- Closes the cell's compartment in the belly of a toy quadcopter. Toy rules: it opens only with a tool, and its screw stays with it.
- Datum: craft centre, belly surface at z 0, up into the body positive.
- Recess in the belly: 29 mm wide, y -30.3 to 32. Along both sides it ends in ledges at z 4.1.
- Rear edge, y 32: the shell's floor is 0.8 mm thick, with free space above it on either side of the power switch's well. The well takes up x -8.3 to 8.3, from y 32.2 back.
- Front: a threaded M1.6 insert at x 0, y -33.7, its mouth at z 2.9. The recess round it is 5.6 mm wide, with its seat at z 2.2.
- Screw: M1.6 x 5, head 3.2 x 1.3 mm, with a retaining washer 3 x 0.5 mm.
- The soft pouch cell's underside is at z 1.8, on two foam pads 1.5 mm thick when free. Nothing hard may press the pouch.
- A hard landing puts 1.4 N on the door.
- 50,000 a year.

One screw at the front leaves the rear edge to be held without one. Two tongues there, 3.4 mm wide, reach 1.2 mm over the shell's floor. The door hooks in at the back, swings up and is screwed shut.

It is a closed plate of moulded PP, 0.8 mm thick and 28.8 x 62 mm. That leaves 1 mm below the pouch, so the closed door squeezes the foam by a third. A rim along each side rises to z 4, 0.1 mm below the ledges, and carries a push from below straight into the body. Across the 27 mm between the rims, 1.4 N at the middle bends the plate by about 0.25 mm, well short of the pouch.

The screw's head sits in a cup 5.4 mm across, sunk 0.1 mm inside the belly's surface so that it does not scrape. The cup's floor is 0.8 mm thick, and the washer above it keeps the screw in the door.

The model, in CadQuery:

```python
"""Battery door. Heights count from the seam of the body's two shells, 18 mm above the belly surface."""

import math
import cadquery as cq

WALL = 0.8
DRAFT = 1
FINE_DRAFT = 0.6
PLAY = 0.1
BELLY = -18  # flat underside
COVER_GAP = 0.05
BAY_HALF = 13.1
BAY_Y = (-30.3, 32)
DOOR = 0.8
DOOR_RIM = 4
DOOR_LEDGE = 1.4
TONGUE_X, TONGUE_WIDE, TONGUE_OVER = 11, 3.4, 1.2
DOOR_SCREW = 1.6
DOOR_SCREW_HEAD = 3.2
DOOR_SCREW_HEAD_HIGH = 1.3
DOOR_CUP = 5.4
DOOR_SCREW_AT = (0, BAY_Y[0] - 3.4)
DOOR_SCREW_Z = BELLY + DOOR_SCREW_HEAD_HIGH + PLAY
DOOR_SEAT = DOOR_SCREW_Z + DOOR


def lean(high, angle):
    return abs(high) * math.tan(math.radians(angle))


BAY_MID, BAY_LONG = sum(BAY_Y) / 2, BAY_Y[1] - BAY_Y[0]


def round_post(place, d, z0, z1, taper=FINE_DRAFT):
    """Round boss or hole of diameter d at z0, narrowing toward z1 by the taper."""
    r0, r1 = d / 2, d / 2 - lean(z1 - z0, taper)
    cone = cq.Solid.makeCone(r0, r1, abs(z1 - z0), cq.Vector(*place, z0), cq.Vector(0, 0, z1 - z0))
    return cq.Workplane(obj=cone)


def square_post(place, size, z0, z1, taper=FINE_DRAFT):
    """Rib or pocket of that size at z0, narrowing toward z1 by the taper."""
    less = 2 * lean(z1 - z0, taper)
    return (
        cq.Workplane("XY", origin=(*place, z0))
        .rect(*size)
        .workplane(offset=z1 - z0)
        .rect(size[0] - less, size[1] - less)
        .loft(ruled=True)
    )


def make_battery_door():
    """A closed plate with two tongues at the rear, a cup for its screw at the front and a stiffening rim along each side."""
    door = (
        cq.Workplane("XY", origin=(0, BAY_MID, BELLY))
        .rect(2 * (BAY_HALF + DOOR_LEDGE - PLAY), BAY_LONG - 3 * PLAY)
        .extrude(DOOR)
        .edges("|Z")
        .fillet(0.6)
    )
    neck = cq.Workplane("XY", origin=(*DOOR_SCREW_AT, BELLY)).box(
        DOOR_CUP - 1, DOOR_CUP, DOOR, centered=(True, False, False)
    )
    tongues = (
        cq.Workplane("XY", origin=(0, BAY_Y[1] + TONGUE_OVER - 2, BELLY + DOOR / 2))
        .pushPoints([(TONGUE_X, 0), (-TONGUE_X, 0)])
        .box(TONGUE_WIDE, 4, DOOR / 2 + WALL + COVER_GAP, centered=(True, True, False))
    )
    # the tongues lie on the shell's floor
    floor = cq.Workplane("XY", origin=(0, BAY_Y[1] - 1.5 * PLAY, BELLY)).box(
        2 * BAY_HALF, 2 * TONGUE_OVER, WALL + COVER_GAP, centered=(True, False, False)
    )
    door = door.union(neck).union(tongues).cut(floor)

    rim = BAY_HALF + DOOR_LEDGE - PLAY - DOOR / 2
    for x in (rim, -rim):
        door = door.union(square_post((x, BAY_MID), (DOOR, BAY_LONG - 2), BELLY + DOOR, BELLY + DOOR_RIM))

    screw_hole = (
        cq.Workplane("XY", origin=(*DOOR_SCREW_AT, DOOR_SCREW_Z))
        .circle((DOOR_SCREW + 3 * PLAY) / 2)
        .extrude(DOOR_SEAT - DOOR_SCREW_Z)
    )
    return (
        door.union(round_post(DOOR_SCREW_AT, DOOR_CUP, BELLY, DOOR_SEAT, DRAFT))
        .cut(round_post(DOOR_SCREW_AT, DOOR_SCREW_HEAD + 4 * PLAY, DOOR_SCREW_Z, BELLY, -DRAFT))
        .cut(screw_hole)
    )


result = make_battery_door()
```
